- Turns with a handwheel, screws down through a fixed nut and pushes or lifts a valve's disc.
- Datum: the stem's lower tip. Heights are with the valve shut; it rises 30 mm to open.
- Disc: flat hardened plate under the tip, pocket 45 mm across. A retaining nut with a 34.6 mm bore starts at 12.4 and lifts the disc.
- Backseat bushing: 45 degree mouth from 34 to 28.4 mm, starting at 121.2. The stem must close on it when fully open.
- Packing: 28 mm bore, 186 to 212. The stem is passed up through it.
- Fixed nut: Tr26x5, 322 to 362.
- Handwheel: 17 mm square hole, hub from 378 to 404, then 5.5 mm of washers and an M12 nut 10.8 mm high.
- Thrust 28.8 kN, torque 125 N m.
- Steam to 425 °C at the lower end.
- 1,500 a year.

The lower end sits in steam and the middle slides through packing, so I choose 420 stainless, turned from bar, hardened, and ground where it seals.

The 42 mm head is part of the stem. Its end is crowned by 1.5 mm, so it turns on a spot about 6 mm across with little drag. That means some 1,000 MPa, hence the hardening.

Above the head a 34 mm shank ends in a 45 degree cone at 91.2 mm, exactly 30 mm below the bushing. That makes the upper stop and shuts off the packing.

The sealed length is 28 mm across and the screw 26 mm, so the thread passes the packing with 1 mm a side. A 4 mm taper then leads the plain part in. The thread ends in a relief 20 mm across, the weakest section in thrust: 28.8 kN / 314 mm² = 92 MPa.

The square is 25 mm long, 1 mm less than the hub, so the wheel nut clamps the hub.

The part in FreeCAD (millimetres):

```python
"""Stem."""

import math

import FreeCAD as App
import Part
from FreeCAD import Vector

NECK_TOP = 160
EDGE = 1
LEDGE_Z = 0
RECESS_DEPTH = 7
GASKET_T = 3.2
FLANGE_GAP = 5
BONNET_Z = NECK_TOP + FLANGE_GAP
SPIGOT_H = FLANGE_GAP + RECESS_DEPTH - GASKET_T
BOSS_BOTTOM = 184
BOSS_TOP = 224
STEM_D, SCREW_D, LEAD, STROKE = 28, 26, 5, 30
THREAD_DEPTH = 2.75
THREAD_FLAT = 1.8
FLANK = 15
HEAD_D, HEAD_H, HEAD_CROWN, SHANK_D = 42, 12, 1.5, 34  # the hardened crown turns on a spot 6 across
STEM_RELIEF_D, STEM_RELIEF_W, STEM_TAPER_L, SCREW_CHAMFER = 20, 8, 4, 1.5  # the taper leads the plain stem into the packing
SQUARE_AF, SQUARE_D = 17, 20
TIP_D, TIP_L, TIP_NECK_D, TIP_NECK_L = 12, 24, 9.4, 4  # M12
SEAT_RING_H = 10
SEAT_H = 2
THRUST_T = 5
THRUST_Z = 14
BACKSEAT_H = 8
WHEEL_GAP = 16
HUB_H = 26
DISC_Z = LEDGE_Z + SEAT_RING_H - SEAT_H
STEM_Z = DISC_Z + THRUST_Z + THRUST_T
BACKSEAT_Z = BONNET_Z - SPIGOT_H
STEM_NUT_Z = BONNET_Z + BOSS_BOTTOM
WHEEL_Z = BONNET_Z + BOSS_TOP + WHEEL_GAP
STEM_CONE_Z = BACKSEAT_Z - BACKSEAT_H - STROKE - STEM_Z
STEM_THREAD_Z = STEM_NUT_Z - STROKE - LEAD - STEM_Z
SQUARE_Z = WHEEL_Z - STEM_Z
TIP_Z = SQUARE_Z + HUB_H - 1
STEM_L = TIP_Z + TIP_L


def outline(points):
    """An open or closed polyline in the XZ plane through points of (radius, height)."""
    return Part.makePolygon([Vector(x, 0, z) for x, z in points])


def turned(points):
    """A solid about z from its half section, (radius, height)."""
    return Part.Face(outline(points + points[:1])).revolve(Vector(0, 0, 0), Vector(0, 0, 1), 360)


def thread_groove(root, mouth, turns):
    """A trapezoidal groove of whole turns, from the radius of its root to that of its mouth; it starts on +x at z = 0."""
    wide = THREAD_FLAT / 2 + abs(mouth - root) * math.tan(math.radians(FLANK))
    helix = Part.Wire(Part.makeLongHelix(LEAD, turns * LEAD, root, 0))
    profile = outline([(root, -THREAD_FLAT / 2), (mouth, -wide), (mouth, wide), (root, THREAD_FLAT / 2), (root, -THREAD_FLAT / 2)])
    return helix.makePipeShell([profile], True, True)


r, crest, relief, shoulder = STEM_D / 2, SCREW_D / 2, STEM_RELIEF_D / 2, STEM_THREAD_Z - STEM_RELIEF_W
screw = turned([(0, STEM_THREAD_Z), (crest, STEM_THREAD_Z), (crest, SQUARE_Z - SCREW_CHAMFER), (crest - SCREW_CHAMFER, SQUARE_Z), (0, SQUARE_Z)])
turns = math.ceil((SQUARE_Z - STEM_THREAD_Z) / LEAD) + 2
groove = thread_groove(crest - THREAD_DEPTH, crest + 0.5, turns)
screw = screw.cut(groove.translated(Vector(0, 0, STEM_THREAD_Z - LEAD)))

crown_r = ((HEAD_D / 2) ** 2 + HEAD_CROWN**2) / (2 * HEAD_CROWN)
half = math.atan2(HEAD_CROWN, HEAD_D / 2)  # half the angle of the crown's arc
crown = Part.Arc(
    Vector(0, 0, 0),
    Vector(crown_r * math.sin(half), 0, crown_r * (1 - math.cos(half))),
    Vector(HEAD_D / 2, 0, HEAD_CROWN),
).toShape()
sides = outline([
    (HEAD_D / 2, HEAD_CROWN),
    (HEAD_D / 2, HEAD_H),
    (SHANK_D / 2, HEAD_H),
    (SHANK_D / 2, STEM_CONE_Z),
    (r, STEM_CONE_Z + SHANK_D / 2 - r),
    (r, shoulder - STEM_TAPER_L),
    (crest, shoulder),
    (relief, shoulder),
    (relief, STEM_THREAD_Z),
    (0, STEM_THREAD_Z),
    (0, 0),
])
stem = Part.Face(Part.Wire([crown] + sides.Edges)).revolve(Vector(0, 0, 0), Vector(0, 0, 1), 360)

flats = SQUARE_AF - 0.1
square = Part.makeCylinder(SQUARE_D / 2, TIP_Z - SQUARE_Z, Vector(0, 0, SQUARE_Z)).common(
    Part.makeBox(flats, flats, TIP_Z - SQUARE_Z, Vector(-flats / 2, -flats / 2, SQUARE_Z))
)
tip = turned([(0, TIP_Z), (TIP_NECK_D / 2, TIP_Z), (TIP_NECK_D / 2, TIP_Z + TIP_NECK_L), (TIP_D / 2, TIP_Z + TIP_NECK_L),
              (TIP_D / 2, STEM_L - EDGE), (TIP_D / 2 - EDGE, STEM_L), (0, STEM_L)])

result = stem.fuse(screw).fuse(square).fuse(tip)
Part.show(result)
```
